A lifting platform stands on four hollow posts. Inside each, a screw turns without rising, and this part climbs it and carries the post.

- Screw: steel, Tr24 x 5, right-hand, greased.
- Post: 55 mm outside; its foot has a 36 mm bore, 32 mm deep, and may be cross-drilled. The post cannot turn.
- Load: up to 6 kN downward from the post's end face, with about 13 N m of screw torque; up to 0.9 kN upward when the vehicle is hoisted by its platform.
- Stroke 50 mm at 10 mm/s, many times a shift.
- Lower stop: it lands on a fixed ring face, 40 mm inside and 56 mm outside diameter.
- Upper stop: its top meets a 32 mm ring on the screw.
- It passes through a 55 mm guide together with the post.
- 600 a year.

Sliding under load against a steel screw calls for bronze, and the round shape for turning. A flange under the post takes the 6 kN directly, so the fastening only has to stop rotation and take the 0.9 kN of hoisting.

The flange is 44 mm across and 6 mm thick. It passes the guide easily and still overlaps the lower stop's 40 mm inner edge. Its contact with the post's end, between 37 and 43 mm, is 377 mm², or 16 MPa.

The spigot fills the 36 mm bore for 30 mm. The whole nut is 36 mm long, about 6.6 full turns after the chamfers. Each turn bears on pi x 21.5 x 2.5 = 169 mm², 1115 mm² in all. The cross hole takes about 50 mm² of that, so the thread sees 5.6 MPa, a modest pressure for greased bronze.

An 8 mm cross hole halfway up the spigot takes a spring pin from each side through the post's wall. The pins must stop short of the screw. At 13 N m each carries under 400 N.

The model, in build123d:

```python
"""Lift nut. Pinned into a post's foot; it rises on the turning screw."""

import math
from build123d import *

POST_D = 55
SCREW_LEAD = 5
THREAD_DEPTH = 2.75
THREAD_TIP = 1.8
THREAD_FLANK = 30
NUT_BORE = 19
HEAD_D = 44
HEAD_H = 6
SPIGOT_D = 36
SPIGOT_L = 30
PIN_D = 8
NUT_L = HEAD_H + SPIGOT_L
NUT_OUT = [(HEAD_D, 0, 0.5), (HEAD_D, HEAD_H, 0.5), (SPIGOT_D - 0.04, HEAD_H), (SPIGOT_D - 0.04, NUT_L, 1)]
NUT_IN = [(NUT_BORE, 0, 1.5), (NUT_BORE, NUT_L, 1.5)]


def chamfered(points):
    """The corners (diameter, z) of a closed profile, with each chamfer worked out."""
    corners = []
    for before, point, after in zip(points[-1:] + points, points, points[1:] + points[:1]):
        for other in (before, after) if len(point) > 2 else ():
            share = point[2] / math.hypot((other[0] - point[0]) / 2, other[1] - point[1])
            corners.append((point[0] + (other[0] - point[0]) * share, point[1] + (other[1] - point[1]) * share))
        corners += [point] if len(point) == 2 else []
    return corners


def section(outside, bore=None):
    """Half section of a turned piece, to be revolved about z."""
    bore = bore or [(0, outside[0][1]), (0, outside[-1][1])]
    with BuildSketch(Plane.XZ) as half:
        Polygon(*[(d / 2, z) for d, z in chamfered(outside + bore[::-1])], align=None)
    return half.sketch


def thread_groove(root_d, depth, tip, flank, lead):
    """One right-hand turn of a trapezoid groove from +x at z = 0; a negative depth opens it inward."""
    reach = depth + math.copysign(0.3, depth)
    wide = tip / 2 + abs(reach) * math.tan(math.radians(flank / 2))
    with BuildPart() as turn:
        with BuildLine():
            Helix(lead, lead, root_d / 2)
        with BuildSketch(Plane.XZ):
            Polygon((root_d / 2, -tip / 2), (root_d / 2 + reach, -wide), (root_d / 2 + reach, wide), (root_d / 2, tip / 2), align=None)
        sweep(is_frenet=True)
    return turn.part


groove = thread_groove(NUT_BORE + 2 * THREAD_DEPTH, -THREAD_DEPTH, THREAD_TIP, THREAD_FLANK, SCREW_LEAD)
with BuildPart() as nut:
    revolve(section(NUT_OUT, NUT_IN), Axis.Z)
    with Locations((0, 0, HEAD_H + SPIGOT_L / 2)):
        Cylinder(PIN_D / 2, POST_D, rotation=(0, 90, 0), mode=Mode.SUBTRACT)
    for k in range(-1, math.ceil(NUT_L / SCREW_LEAD)):
        add(Pos(0, 0, k * SCREW_LEAD) * groove, mode=Mode.SUBTRACT, clean=False)

result = nut.part
```
